A rear wiper motor hangs in a car's tailgate on three soft mounts, and this is the soft piece that keeps its hum out of the panel. On the mount's axis, the motor's plastic leg has a 3 mm web with a 19.9 mm hole, open toward the leg's end through a mouth 13 mm wide; round it lies a 35.8 mm wide seat, and the leg ends 10.5 mm beyond the axis. Through the middle goes a 14.4 mm steel sleeve, fitted afterwards, whose 27 mm flange and washer stand 8.4 mm apart; wiping puts up to 70 N sideways on a mount and a blocked blade about 400 N, at -40 to 80 °C in damp air, and we need 450,000 a year.

It has to go in through a 13 mm mouth and never come out, so I make it hollow and soft: it folds through empty, and the 14.4 mm sleeve then locks it in. EPDM stands the damp and the cold. It is press-moulded, with a pin for the bore.

Three layers of 3 mm make the height: a flange, a 20 mm waist for the web, and a flange. The 9 mm total is squeezed to 8.4 between the steel faces, so nothing rattles. The 14 mm bore grips the sleeve. The flanges are 35.6 mm wide and cut blunt at 10.5 mm, flush with the leg's end.

In wiping, 70 N on 14.4 x 3 mm of waist is 1.6 MPa. A blocked blade makes it about 9 MPa, which squashes the rubber hard. Toward the mouth it is worse, as the web backs the waist only beside the opening: on (19.9 - 13) x 3 mm, 70 N is 3.4 MPa and 400 N about 19 MPa, which pushes rubber out through the mouth. The sleeve is 1.4 mm wider than the mouth, so it can pass only if the leg's plastic spreads that far or breaks. This needs a test, with the 400 N pulling toward the mouth.

CAD program (OpenSCAD, mm):

```openscad
// Grommet.

$fn = 96;

EYE_END = 10.5;
EYE_SHOULDER = 3.5;
GROMMET_R = 17.8;
GROMMET_WAIST = 20;
GROMMET_LAYER = 3;
SLEEVE_D = 14.4;
FILLET = 0.5;
eps = 0.01;

// The blunt, chamfered end of the grommet, joined to its round back.
corner_y = GROMMET_R - EYE_END + EYE_SHOULDER;

module flange() {
    polygon(concat(
        [for (a = [90 : 360 / $fn : 270]) GROMMET_R * [cos(a), sin(a)]],
        [
            [EYE_SHOULDER, -GROMMET_R],
            [EYE_END, -corner_y],
            [EYE_END, corner_y],
            [EYE_SHOULDER, GROMMET_R]
        ]
    ));
}

// Flange extruded downwards from z = 0, its top and bottom rims rounded.
module body(height, r) {
    translate([0, 0, -height / 2])
        hull()
            for (a = [0 : 7.5 : 90])
                linear_extrude(height = height - 2 * r * (1 - sin(a)), center = true)
                    offset(delta = -r * (1 - cos(a)))
                        flange();
}

module ring() {
    translate([0, 0, -2 * GROMMET_LAYER])
        linear_extrude(height = GROMMET_LAYER)
            difference() {
                circle(d = 50);
                circle(d = GROMMET_WAIST);
            }
}

difference() {
    body(3 * GROMMET_LAYER, FILLET);
    ring();
    translate([0, 0, -3 * GROMMET_LAYER - eps])
        cylinder(d = SLEEVE_D - 2 * 0.2, h = 3 * GROMMET_LAYER + 2 * eps);
}
```
